- Takes the drive of a slow carriage from the motor's pinion to the rear axle, at 1.5:1 down.
- Pinion: 18 teeth, module 1.25, 20°, hardened steel; centres 28.125 mm apart. Its teeth span x 0 to 14 mm along the axle, which is the datum.
- Axle: 12 mm, with a 4 mm parallel key from x 3 to 19 mm.
- A sprocket's hub, 16 mm across and pinned to the axle, has its face at x 22 mm and serves as the stop. The gear must also be held against it.
- A motor bracket stands at x -1.1 mm.
- Room below the axle: 20 mm within 9 mm either side of its centre line, 17 mm beyond.
- Axle torque 4.5 N m rated, 8 N m peak, at 7 rpm, in grease.
- 400 a year.

The ratio gives 27 teeth, 33.75 mm on the pitch circle and 36.25 mm outside, which clears the floor by 1.9 mm.

At 4.5 N m the teeth carry 4,500/16.875 = 267 N. Over a 14 mm face, bending is only about 44 MPa, but contact comes to some 560 MPa, and 750 at peak. Soft C45 would pit, so the gear is turned, hobbed, broached and then hardened.

A hub 22 mm across and 8 mm long fills the space to the sprocket, so the gear finds its place along the axle without a spacer. The hub also gives the key its full length and carries an M4 grub screw opposite the keyway, through 5 mm of wall. The screw only keeps the gear from creeping; the key takes the torque. Both ends of the bore have a 0.4 mm lead-in, because the axle is pushed through during assembly.

The model, in build123d:

```python
"""Axle gear. The brief's x, along the axle, is z here, from the same origin."""

from math import acos, cos, degrees, radians, sin, tan
from build123d import *

LEAD_IN = 0.4
AXLE_D = 12
KEY_SEAT = {3: (1.8, 1.4), 4: (2.5, 1.8)}  # DIN 6885: depth in shaft and hub
GEAR_KEY = (4, 16)
MODULE = 1.25
GEAR_TEETH = 27
BACKLASH = 0.1
GEAR_W = 14
GEAR_HUB = (22, 8)
DOWN = (Align.CENTER, Align.CENTER, Align.MAX)
NX = (-1, 0, 0)
PZ = (0, 0, 1)


def at(points, normal=PZ):
    """Places on a face, with z pointing out of it."""
    return [Location(Plane(p, z_dir=normal)) for p in points]


def polar(r, angle):
    return r * cos(radians(angle)), r * sin(radians(angle))


def drilled(places, d, depth, point=False):
    with Locations(*places):
        Cylinder(d / 2, depth, align=DOWN, mode=Mode.SUBTRACT)
        if point:
            with Locations((0, 0, -depth)):
                Cone(0, d / 2, d / 2 / tan(radians(59)), align=DOWN, mode=Mode.SUBTRACT)


def block(x, y, z, mode=Mode.ADD):
    with Locations((sum(x) / 2, sum(y) / 2, sum(z) / 2)):
        Box(abs(x[1] - x[0]), abs(y[1] - y[0]), abs(z[1] - z[0]), mode=mode)


def outline(corners, plane=Plane.XY):
    """A closed sketch through (x, y) or (x, y, corner radius)."""
    with BuildSketch(plane) as sketch:
        with BuildLine():
            Polyline(*[c[:2] for c in corners], close=True)
        make_face()
        for x, y, r in (c for c in corners if len(c) > 2):
            fillet(sketch.vertices().sort_by_distance((x, y, 0))[0], r)
    return sketch.sketch


def turned(profile, mode=Mode.ADD):
    """Revolves (radius, z) corners about z."""
    revolve(outline(profile, Plane.XZ), Axis.Z, mode=mode)


def keyway(bore, key, length):
    block((0, bore / 2 + KEY_SEAT[key][1]), (-key / 2, key / 2), (0, length), Mode.SUBTRACT)


def bore_profile(d, z0, z1):
    """A bore with a lead-in at both ends, from z1 back to z0."""
    return [(d / 2 + LEAD_IN, z1), (d / 2, z1 - LEAD_IN), (d / 2, z0 + LEAD_IN), (d / 2 + LEAD_IN, z0)]


def involute(teeth):
    """A spur gear's outline, 20 degrees, with a tooth on +x."""
    pitch = MODULE * teeth / 2
    base, tip, root = pitch * cos(radians(20)), pitch + MODULE, pitch - 1.25 * MODULE
    roll = lambda r: degrees(tan(acos(base / r)) - acos(base / r))
    half = lambda r: 90 / teeth - degrees(BACKLASH / 2 / pitch) + roll(pitch) - roll(max(r, base))
    start = max(base, root)
    radii = (start, (start + tip) / 2, tip)
    with BuildSketch() as sketch:
        with BuildLine():
            for a in (360 / teeth * k for k in range(teeth)):
                for side in (-1, 1):
                    ThreePointArc(*[polar(r, a + side * half(r)) for r in radii])
                    if start > root:
                        Line(polar(root, a + side * half(root)), polar(start, a + side * half(start)))
                ThreePointArc(polar(tip, a - half(tip)), polar(tip, a), polar(tip, a + half(tip)))
                ThreePointArc(polar(root, a + half(root)), polar(root, a + 180 / teeth), polar(root, a + 360 / teeth - half(root)))
        make_face()
    return sketch.sketch


def blank_profile(outside, width, hub):
    """A toothed wheel's blank, from the hub's end to the flat side."""
    r, top = hub[0] / 2, width + hub[1]
    return [(r - 0.5, top), (r, top - 0.5), (r, width), (outside / 2, width), (outside / 2, 0)]


def toothed_wheel(teeth, width, hub, bore):
    top = width + hub[1]
    with BuildPart() as wheel:
        extrude(teeth, width, dir=PZ)
        turned([(0, width), (0, top), *blank_profile(0, width, hub)[:3]])
        turned([(0, 0), (0, top), *bore_profile(bore, 0, top)], Mode.SUBTRACT)
    return wheel.part


teeth = GEAR_TEETH
hub = GEAR_HUB
bore = AXLE_D
key = GEAR_KEY[0]

with BuildPart() as gear:
    add(toothed_wheel(involute(teeth), GEAR_W, hub, bore))
    keyway(bore, key, GEAR_W + hub[1])
    drilled(at([(-hub[0] / 2, 0, GEAR_W + hub[1] / 2)], NX), 4, hub[0] / 2)

result = gear.part
```
